- Coloured top cover of a toy quadcopter. It holds the 11 g battery in falls from 1.5 m; a child frees it with finger and thumb.
- Millimetres from the aircraft's middle; z from the ground; nose −y.
- Shell: crown falls from z 41.3 at y −18 to 33.0 at y 18. Opening at z 24.5: 12.9 wide, y −15.1 to 17.4, widening to x ±11.3 within y ±6.7; it closes in upward by 0.7° a side. Ledges there face down at z 25.0 and rise outward by 20°. In front of the opening, at x = 0 and y −15.7, a pocket 2.7 wide with its floor at z 40.7 holds the stub of the shell's gate; the cover must hide it and leave 0.8 of room above that floor.
- ABS battery case below: rim z 30.5, 11.7 wide, y −14.6 to 16.9. Notches 4.0 wide and 1.2 deep on x = 0 and y = 0. Its stops stand at x ±8.9.
- Cell: top z 35.9, with a 2.0 foam pad at y −5.5, to be squeezed by 0.6.
- Connector: head 7.4 wide, top z 23.2, y 14.4; must not lift when plugged in.
- 200,000 a year.

Cover, latches and hold-downs are one ABS moulding: it springs, takes colour and can be cemented to the ABS case.

A skin of about 0.9 mm follows the shell's crown and hides the opening's edge. Two side flaps carry hooks 7 mm wide at the barb. Their barbs reach x = 12.0, so they lie 0.7 mm behind the ledges' edges. Barb and ledge share the 20° rake, so a pull draws them together instead of apart. A pinch moves each hook by about 1.0 mm before it meets the case's stop, enough to let go without overbending the flap. A 10 mm scoop in each flap shows where to press.

Inside, a skirt stands on the case's rim, with four keys in its notches. Two cross ribs squeeze the foam pad, and two fingers end 0.1 mm above the connector's head.

The hooks narrow by 3.5° a side toward the barbs. The mould's halves shut along those edges, which avoids slides.

The part in FreeCAD (millimetres):

```python
"""Battery lid."""

import FreeCAD as App
import Part
from FreeCAD import Vector
from math import hypot, radians, tan

WALL = 1.0
DRAFT = 0.7
SHUT_OFF = 3.5  # degrees: the lean of an edge along which the halves of a mould shut on each other
SEAM_Z = 18.4  # where the shell, with its four cage tops, meets the frame
HUMP = {
    -24: [(0, 41.3), (2.4, 40.9), (4.5, 39.2), (5.4, 35.9), (5.8, 31.2), (6.4, 27.2), (8.6, 24.4), (13.0, 23.2), (21, 22.8), (32, 22.6)],
    -18: [(0, 41.3), (2.7, 40.9), (5.1, 39.4), (6.2, 36.0), (6.7, 31.4), (7.5, 27.5), (9.6, 25.0), (13.7, 23.9), (21, 23.3), (32, 22.9)],
    -12: [(0, 41.0), (3.2, 40.7), (6.1, 39.4), (7.5, 36.2), (8.3, 31.7), (9.4, 28.1), (11.6, 25.9), (15.2, 25.0), (22, 24.0), (32, 23.2)],
    -6: [(0, 40.3), (3.4, 40.0), (6.6, 38.8), (8.3, 35.8), (9.4, 31.7), (10.6, 28.5), (12.8, 26.6), (16.3, 25.6), (23, 24.3), (32, 23.4)],
    0: [(0, 39.3), (3.5, 39.0), (6.7, 37.8), (8.5, 35.0), (9.7, 31.1), (10.9, 28.1), (13.2, 26.4), (16.6, 25.5), (23, 24.3), (32, 23.4)],
    6: [(0, 37.9), (3.5, 37.6), (6.7, 36.5), (8.4, 33.9), (9.6, 30.2), (10.8, 27.4), (13.1, 26.0), (16.5, 25.2), (23, 24.0), (32, 23.2)],
    12: [(0, 35.9), (3.4, 35.6), (6.5, 34.6), (8.2, 32.3), (9.4, 29.1), (10.6, 26.5), (12.9, 25.1), (16.2, 24.4), (23, 23.5), (32, 22.8)],
    18: [(0, 33.0), (3.2, 32.7), (6.1, 31.8), (7.8, 29.8), (9.0, 27.3), (10.3, 25.2), (12.5, 23.9), (15.8, 23.3), (23, 22.7), (32, 22.2)],
    24: [(0, 28.6), (3.0, 28.3), (5.7, 27.5), (7.5, 26.1), (8.8, 24.5), (10.1, 23.2), (12.1, 22.4), (15.4, 22.0), (23, 21.7), (32, 21.4)],
    30: [(0, 22.0), (2.9, 21.8), (5.4, 21.5), (7.2, 21.1), (8.6, 20.8), (9.9, 20.6), (11.8, 20.5), (15.0, 20.4), (23, 20.4), (32, 20.4)],
}
GATE_Y, GATE_Z, GATE_POCKET_D, GATE_ROOM = -15.7, 40.7, 3.0, 0.8  # a pocket under the lid's tongue takes the gate's vestige: its floor, its mouth and the room over it
LID_T, LID_GAP, LID_X, LID_FRONT, LID_BACK = 0.95, 0.03, 6.95, -15.4, 17.7
TONGUE_R, TONGUE_Y = 2.6, -15.4
FLAP_X, FLAP_Z, FLAP_ROOT_Y, FLAP_END_Y = 11.1, 24.75, 7.5, 6.55
SCOOP, SCOOP_W, SCOOP_TILT = [(9.6, 38.0), (9.75, 32.7), (11.6, 30.0), (11.6, 38.0)], 10.0, -9
PANEL, PANEL_DEPTH = [(2.4, -11.5), (3.7, 10.3)], 0.4
GRIP_RIBS, GRIP_FIRST_Y, GRIP_PITCH = 7, -9.4, 2.6
HOOK_W = 7.0
HOOK_ROOT_Z = 33.0
CATCH_Z = 25.0
HOOK_BARB = 0.9
ROOT_FILLET, RIB_FILLET = 0.45, 0.25  # under the cover: inside the skirt and where the flaps bend; at its ribs and under its rim
BARB_RAKE, BARB_GAP = 20, 0.1  # barb and ledge hook behind each other, so that a pull draws them together
CASE_X = 5.95
CASE_FRONT = -14.7
CASE_BACK = 17.0
CASE_Z = 16.8
CASE_TOP = 30.5
CASE_WALL = 1.05
CASE_KEY_W = 4.0
CASE_KEY_H = 1.2
CELL_H = 18.0
PAD_T = 2.0
PAD_Y = -5.5
PAD_SQUEEZE = 0.6
POWER_Y = 14.4
POWER_PLUG_H = 5.2
POWER_DEPTH = 3.0
POWER_NOSE_L = 4.2
POWER_HEAD_W = 7.4
POWER_HEAD_H = 2.0
BOARD_Z = 14.0
BOARD_T = 0.8
BOARD_TOP = BOARD_Z + BOARD_T
CELL_Z = CASE_Z + CASE_WALL
POWER_Z = BOARD_TOP + POWER_PLUG_H - POWER_DEPTH

ORIGIN, X_AXIS, Z_AXIS = Vector(0, 0, 0), Vector(1, 0, 0), Vector(0, 0, 1)


def line(a, b):
    """A straight edge from a to b."""
    return Part.LineSegment(a, b).toShape()


def outline(corners, z, inset=0.0):
    """A convex outline at height z, from counter-clockwise corners (x, y, radius), moved inward by inset."""
    points = [Vector(x, y, z) for x, y, _ in corners]
    stops = []
    for i, (_, _, radius) in enumerate(corners):
        point = points[i]
        before = (point - points[i - 1]).normalize()
        after = (points[(i + 1) % len(points)] - point).normalize()
        in_before, in_after = Vector(-before.y, before.x, 0), Vector(-after.y, after.x, 0)
        inward = (in_before + in_after) * (1 / (1 + before.dot(after)))
        if radius:
            centre, r = point + inward * radius, radius - inset
            middle = centre - inward * (r / inward.Length)
            stops.append((centre - in_before * r, middle, centre - in_after * r))
        else:
            stops.append((point + inward * inset,))
    edges = []
    for i, stop in enumerate(stops):
        if len(stop) == 3:
            edges.append(Part.Arc(*stop).toShape())
        edges.append(line(stop[-1], stops[(i + 1) % len(stops)][0]))
    return Part.Wire(edges)


def tapered(corners, z0, z1, draft=DRAFT):
    """A block with the given outline at z0, which narrows toward z1, with true planes for its flat sides."""
    inset = abs(z1 - z0) * tan(radians(draft))
    loft = Part.makeLoft([outline(corners, z0), outline(corners, z1, inset)], True, True)
    faces = []
    for face in loft.Faces:
        if isinstance(face.Surface, Part.BSplineSurface):
            points = [vertex.Point for vertex in face.OuterWire.OrderedVertexes]
            face = Part.Face(Part.makePolygon(points + points[:1]))
        faces.append(face)
    skin = Part.makeCompound(faces)
    skin.sewShape()
    return Part.makeSolid(skin.Shells[0])


def pin(d, z0, z1, draft=DRAFT):
    """A round pin or boss of diameter d at z0, which narrows toward z1."""
    cone = Part.makeCone(d / 2, d / 2 - (z1 - z0) * tan(radians(draft)), z1 - z0, Vector(0, 0, z0))
    return cone.rotated(ORIGIN, Z_AXIS, 90)  # the seam faces the back


def rib(x0, x1, y0, y1, z0, z1, draft=DRAFT, corner=0.0):
    """A block of the given plan at z0, which narrows toward z1."""
    x0, x1 = sorted((x0, x1))
    y0, y1 = sorted((y0, y1))
    return tapered([(x0, y0, corner), (x1, y0, corner), (x1, y1, corner), (x0, y1, corner)], z0, z1, draft)


def slab(width, *profile):
    """A profile of corners (x, z), drawn out along y to both sides."""
    points = [Vector(x, -width / 2, z) for x, z in profile]
    return Part.Face(Part.makePolygon(points + points[:1])).extrude(Vector(0, width, 0))


def both_sides(half):
    """An outline that is symmetric about x = 0, from its corners on the +x side."""
    return [*half, *((-x, *rest) for x, *rest in reversed(half) if x)]


def half_turn(shape):
    """A copy of the shape on the other side of the z axis."""
    return shape.rotated(ORIGIN, Z_AXIS, 180)


def spline(points, steps):
    """A smooth edge that passes the points at the parameters in steps."""
    curve = Part.BSplineCurve()
    curve.interpolate(Points=points, Parameters=steps)
    return curve.toShape()


def hump(offset=0.0):
    """All that lies under the shell's upper face, with that face moved outward by offset."""
    grid = [[Vector(x, y, z) for x, z in [*((-x, z) for x, z in reversed(half[1:])), *half]] for y, half in HUMP.items()]
    steps = [0.0]
    for a, b in zip(grid[3], grid[3][1:]):
        steps.append(steps[-1] + (b - a).Length)
    sections = []
    for i, row in enumerate(grid):
        curve, points = spline(row, steps), []
        for j, point in enumerate(row):
            across = curve.tangentAt(steps[j])
            outward = Vector(-across.z, 0, across.x)
            along = grid[min(i + 1, len(grid) - 1)][j] - grid[max(i - 1, 0)][j]
            points.append(point + outward * (offset * hypot(1, along.dot(outward) / along.y)))
        corners = [points[-1], Vector(points[-1].x, points[-1].y, 0), Vector(points[0].x, points[0].y, 0), points[0]]
        sections.append(Part.Wire([spline(points, steps), *(line(a, b) for a, b in zip(corners, corners[1:]))]))
    return Part.makeLoft(sections, True, False, False, 8)


def flaps(play=0.0):
    """The plan of the lid's two flaps, grown by play and drawn up from the catches."""
    x, root_y, end_y, corner = FLAP_X + play, FLAP_ROOT_Y + play, FLAP_END_Y + play, 0.6 + play
    plan = both_sides([(LID_X - 1, -root_y, 0), (x, -end_y, corner), (x, end_y, corner), (LID_X - 1, root_y, 0)])
    return tapered(plan, FLAP_Z - play, FLAP_Z - play + 19)


def case_body(less, z0, z1, draft=DRAFT):
    """The battery's plan, smaller by less, from z0 to z1."""
    return rib(less - CASE_X, CASE_X - less, CASE_FRONT + less, CASE_BACK - less, z0, z1, draft, max(1.5 - less, 0.5))


def case_keys(play=0.0):
    """A cross whose four ends are the notches in the case's rim and the keys on the lid that locate it."""
    key = slab(40, *both_sides([(CASE_KEY_W / 2 - 0.3 - play, CASE_TOP - CASE_KEY_H), (CASE_KEY_W / 2 - play, CASE_TOP)]))
    return key.fuse(key.rotated(ORIGIN, Z_AXIS, 90)).removeSplitter()


def under_cover(y0, y1, radius, gap=LID_GAP):
    """From y0 to y1, all that lies under the lid's cover and outside its skirt, whose root is rounded by radius"""
    room = hump(gap).common(Part.makeBox(2 * (FLAP_X + 2), y1 - y0, 45 - SEAM_Z, Vector(-FLAP_X - 2, y0, SEAM_Z)))
    room = room.cut(case_body(0, 42, CASE_TOP - CASE_KEY_H + 0.1, 0.55))
    roots = []
    for edge in room.Edges:
        if isinstance(edge.Curve, Part.BSplineCurve):
            centre = edge.CenterOfMass
            if abs(centre.x) < CASE_X and CASE_FRONT < centre.y < CASE_BACK and centre.z > CASE_TOP + 2:
                roots.append(edge)
    return room.makeFillet(radius, roots)


def socket_fingers():
    """They hang from the lid, and hold the socket down as it is plugged in"""
    return [rib(side * (POWER_HEAD_W / 2 - 1.6), side * POWER_HEAD_W / 2, POWER_Y - 1.0, POWER_Y + 0.4, 42, POWER_Z + POWER_NOSE_L + POWER_HEAD_H + 0.1, 0.55) for side in (1, -1)]


def lid_room():
    """The room inside the lid's skirt, under the panel's backing"""
    x, crest = CASE_X - WALL, CELL_Z + CELL_H + PAD_T - PAD_SQUEEZE
    room = rib(-x, x, CASE_FRONT + WALL, CASE_BACK - WALL, CASE_TOP - CASE_KEY_H, 42, 0.55, corner=0.8)
    room = room.common(hump(-0.35))
    room = room.makeFillet(ROOT_FILLET, max(room.Faces, key=lambda face: face.CenterOfMass.z).Edges)
    for y in (PAD_Y - 2.5, PAD_Y + 2.5):  # ribs that press on the cell's pad
        room = room.cut(rib(-CASE_X, CASE_X, y - 0.52, y + 0.52, 42, crest, 0.55))
        room = room.makeFillet(RIB_FILLET, [e for e in room.Edges if abs(e.CenterOfMass.y - y) < 0.6 and e.CenterOfMass.z > crest + 0.1])
    for finger in socket_fingers():
        room = room.cut(finger)
    roots = []
    for face in room.Faces:
        if face.CenterOfMass.z > CASE_TOP:
            outer = face.OuterWire
            for wire in face.Wires:
                if not wire.isSame(outer):
                    roots.extend(wire.Edges)
    return room.makeFillet(RIB_FILLET, roots)


def between_hook_sides(x0, x1, low):
    """A block from x0 to x1 that is as wide as a hook from its root down to low: both narrow toward the barb"""
    half = HOOK_W / 2 + (HOOK_ROOT_Z - CATCH_Z) * tan(radians(SHUT_OFF))
    return rib(x0, x1, -half, half, HOOK_ROOT_Z, low, SHUT_OFF)


def chevron(y, z, height):
    """A grip rib: two slots 0.9 wide that meet at x = 0, drawn up from z."""
    r, end = 0.45, Vector(1.6, 1.4, 0)
    along = end * (1 / end.Length)
    up = Vector(-along.y, along.x, 0)
    low, far_low, tip, far_up = up * -r, end - up * r, end + along * r, end + up * r
    notch = Vector(0, r / along.x, 0)

    def other(p):
        return Vector(-p.x, p.y, p.z)

    wire = Part.Wire([
        Part.Arc(other(low), Vector(0, -r, 0), low).toShape(),
        line(low, far_low),
        Part.Arc(far_low, tip, far_up).toShape(),
        line(far_up, notch),
        line(notch, other(far_up)),
        Part.Arc(other(far_up), other(tip), other(far_low)).toShape(),
        line(other(far_low), other(low)),
    ])
    return Part.Face(wire).extrude(Vector(0, 0, height)).translated(Vector(0, y, z))


def make_battery_lid():
    barb_top, tip, root, flap_y = CATCH_Z - BARB_GAP, CATCH_Z - 2.3, HOOK_ROOT_Z, FLAP_ROOT_Y - 0.4
    throat = barb_top - HOOK_BARB * tan(radians(BARB_RAKE))
    flap_face = [(FLAP_X - (z - FLAP_Z) * tan(radians(DRAFT)), z) for z in (throat, root)]
    hook = slab(HOOK_W + 2, (0, root), (0, tip), (FLAP_X - 0.2, tip), (FLAP_X + HOOK_BARB, barb_top - 0.55), (FLAP_X + HOOK_BARB, barb_top), *flap_face)
    hook = hook.common(rib(FLAP_X - WALL - 0.2, FLAP_X + 2, -HOOK_W, HOOK_W, root, tip))
    hook = hook.common(between_hook_sides(CASE_X, FLAP_X + 2, tip))

    # the sunk panel, with its chevrons left standing
    panel_plan = both_sides([(x, y, 1.3) for x, y in PANEL])
    panel = Part.Face(outline(panel_plan, CASE_TOP)).extrude(Vector(0, 0, 15))
    for k in range(GRIP_RIBS):
        panel = panel.cut(chevron(GRIP_FIRST_Y + k * GRIP_PITCH, CASE_TOP - 1, 17))
    panel = panel.cut(hump(LID_T - PANEL_DEPTH))

    # the backing of the scoops, the fingers and the hooks
    backing = rib(SCOOP[0][0] - 1.7, FLAP_X - WALL / 2, 0.4 - FLAP_END_Y, FLAP_END_Y - 0.4, 43, CATCH_Z)
    inside = backing.fuse(half_turn(backing)).cut(hump(-0.35))
    inside = inside.fuse([*socket_fingers(), hook, half_turn(hook)]).removeSplitter()
    inside = inside.common(hump(LID_T / 2))

    cover = both_sides([(LID_X, LID_FRONT, 3.2), (LID_X, LID_BACK, 1.4)])
    lid = tapered(cover, FLAP_Z, FLAP_Z + 20)
    tongue = pin(2 * TONGUE_R, FLAP_Z, 45).translated(Vector(0, TONGUE_Y, 0))
    lid = lid.fuse([flaps(), tongue]).removeSplitter()
    lid = lid.common(hump(LID_T))
    lid = lid.makeFillet(0.35, max(lid.Faces, key=lambda face: face.Area).Edges)
    lid = lid.cut([
        under_cover(LID_FRONT - 4, -flap_y, RIB_FILLET),
        under_cover(-flap_y, flap_y, ROOT_FILLET, -LID_GAP),
        under_cover(flap_y, LID_BACK + 1, RIB_FILLET),
    ]).removeSplitter()
    lid = lid.cut(case_body(-0.5, CASE_TOP, CASE_TOP - CASE_KEY_H).cut(case_keys(0.12)))  # the skirt is cemented to the case's rim
    lid = lid.cut(lid_room())
    # a shallow relief over the shell's gate
    lid = lid.cut(pin(GATE_POCKET_D - 1, GATE_Z + 0.3, GATE_Z + GATE_ROOM, 30).translated(Vector(0, GATE_Y - 0.1, 0)))
    lid = lid.fuse(inside).removeSplitter()
    lid = lid.cut(panel)
    for side in (1, -1):  # a scoop for finger and thumb in each flap
        scoop = slab(SCOOP_W, *((side * x, z) for x, z in SCOOP))
        lid = lid.cut(scoop.rotated(Vector(0, 0, SCOOP[1][1]), X_AXIS, SCOOP_TILT))
    return lid


result = make_battery_lid()
Part.show(result)
```
